The upright of a bench furnace is built from two steel channels that face each other but don't touch. This part joins them along one side, so that the upright resists twisting and serves as a cable duct.

Measured from the upright's front face and its centre plane:

- The front wall is 3 mm thick. The front channel's leg has its inner face 57 mm from the centre plane, flat from 6 to 18 mm deep.
- The rear wall lies 38 to 40 mm deep. Its leg's inner face is also 57 mm out, flat from 28 to 36 mm deep.
- The upright is 1,010 mm long.
- Torque is 22 N m when the furnace door is thrown open.
- Adhesive cable mounts, 19 mm square, are centred 20 mm deep on the inner side.
- Up to 5 mm of the duct's width may be used on each side. The foot plate will be cut to fit.

The need is 300 a year, painted together with the upright.

Joining the channels turns two open sections into one closed one. The middle lines of the walls enclose about 112 x 37.5 mm, or 4,200 mm². At 22 N m the shear flow is 22,000 / (2 x 4,200) = 2.6 N/mm, which is only 1.3 MPa in a 2 mm plate. Strength doesn't set the thickness; 2 mm welds well to legs of similar thickness.

The web is a plain laser-cut strip of DC01, 28 mm wide and 1,010 mm long, with no bends. It runs from 7 to 35 mm deep. That keeps it 1 mm clear of the curved corners of both channels, so it lies flat on both legs, with 11 mm of overlap at the front and 7 mm at the rear for stitch welds.

Its inner face has no holes, and the 19 mm cable mounts fit on it with room to spare.

The model, in FreeCAD:

```python
"""Column web. The floor of a side groove, stitch-welded to both channels to close the section.

x = 0 is the middle of the plate, which stands 56 mm from the upright's centre plane.
y is the depth from the upright's front face; z = 0 is the bench, 12 mm below the upright's lower end.
"""

import FreeCAD as App
import Part
from FreeCAD import Vector

FOOT_H = 12
COLUMN_TOP = 1025
COLUMN_T = 3
COLUMN_BACK_T = 2
COLUMN_WEB_Y = (7, 35)
COLUMN_END = COLUMN_TOP - COLUMN_T

result = Part.makeBox(
    COLUMN_BACK_T,
    COLUMN_WEB_Y[1] - COLUMN_WEB_Y[0],
    COLUMN_END - FOOT_H,
    Vector(-COLUMN_BACK_T / 2, COLUMN_WEB_Y[0], FOOT_H),
)
Part.show(result)
```
